Four of these hold a lock housing onto an air cylinder's barrel. Each must also offer the machine builder an M6 mounting thread in the housing's front face, since the corner has room for one hole only. Depths are from that face.
- The hole is 8.2 mm across to 16.3 mm, then 5.3 mm across to the joint at 32 mm. The aluminium barrel beyond is tapped M5 x 0.8 to 48.7 mm.
- Nothing may stand out of the front face.
- It is tightened from the front to 3 N m, with thread lock to keep it from turning out with the builder's screw.
- End-of-stroke blows pull the joint apart with 2.2 kN, shared by four.
- The builder's M6 screw reaches 11 mm deep. At its usual 5 N m it pulls 4.2 kN, and at 10 N m, the most allowed, 8.3 kN.
- The product needs 12,000 a year.

One axis has to hold two threads, so the piece is a sleeve with a female M6 and a male M5 shank behind it. Turned from 8 mm bar, about two thirds of the metal along the shank would become chips. At 12,000 a year it is cold formed from 23MnB4, threaded, and hardened to class 10.9, where an M5 shank has a proof load of 11.8 kN against 8.3 kN.

The sleeve is 8 mm across and 16 mm long, so it sits 0.3 mm below the face. A hexagon socket, 6.04 mm across flats and 3 mm deep, takes the key and still lets an M6 screw pass. The M6 thread follows from 3 to 11.5 mm. At the socket's corners the wall is only 0.5 mm, which suits the modest 3 N m.

Overall length is 46 mm, so the end enters the barrel by 46.3 − 32 = 14.3 mm, nearly three diameters, as aluminium threads need. The last 16 mm are threaded; the rest of the shank is 4.48 mm across.

CAD program (CadQuery, mm):

```python
"""Tie rod. Draws the lock body onto the tube, and carries a front mounting thread.

z = 0 is the socket end, 0.3 mm below the housing's front face; +Z points into the barrel.
"""

import math

import cadquery as cq

EDGE = 0.2  # broken edge
LEAD = 0.5  # lead-in at the end of the M5 thread
SLEEVE_D = 8
SLEEVE_L = 16
SOCKET_AF, SOCKET_PLAY, SOCKET_DEPTH = 6, 0.04, 3
SOCKET_MOUTH = 6.8
MOUNT_D = 6
MOUNT_CORE = 5
MOUNT_DEPTH, MOUNT_HOLE_DEPTH = 11.5, 13.2
TIE_D = 5
TIE_SHANK = 4.48
TIE_L, TIE_THREAD_L = 46, 16


def step(d, z0, z1, rear=0.0, front=0.0):
    """One diameter of a contour from z0 to z1, chamfered at either end; a bore's chamfers are negative."""
    start = [(d - 2 * rear, z0), (d, z0 + abs(rear))] if rear else [(d, z0)]
    end = [(d, z1 - abs(front)), (d - 2 * front, z1)] if front else [(d, z1)]
    return start + end


SLEEVE_OUTSIDE = step(SLEEVE_D, 0, SLEEVE_L, EDGE, EDGE) + [(TIE_SHANK + 2 * EDGE, SLEEVE_L), (TIE_SHANK, SLEEVE_L + EDGE)]


def section(points):
    """A closed half section through (diameter, z) points."""
    return cq.Workplane("XZ").polyline([(d / 2, z) for d, z in points]).close()


def contour(points):
    """The half section between a turned contour and the axis."""
    return section([(0, points[0][1]), *points, (0, points[-1][1])])


def hexagon(across_flats):
    return cq.Workplane("XY").polygon(6, across_flats / math.cos(math.pi / 6))


length = TIE_L
threaded = TIE_THREAD_L

bolt = contour(
    SLEEVE_OUTSIDE + [(TIE_SHANK, length - threaded)] + step(TIE_D, length - threaded, length, front=LEAD)
).revolve(360, (0, 0, 0), (0, 1, 0))
mount = contour(
    step(MOUNT_D, 0, MOUNT_DEPTH, rear=(MOUNT_D - SOCKET_MOUTH) / 2) + step(MOUNT_CORE, MOUNT_DEPTH, MOUNT_HOLE_DEPTH)
).revolve(360, (0, 0, 0), (0, 1, 0))
socket = hexagon(SOCKET_AF + SOCKET_PLAY).extrude(SOCKET_DEPTH)

result = bolt.cut(mount).cut(socket)
```
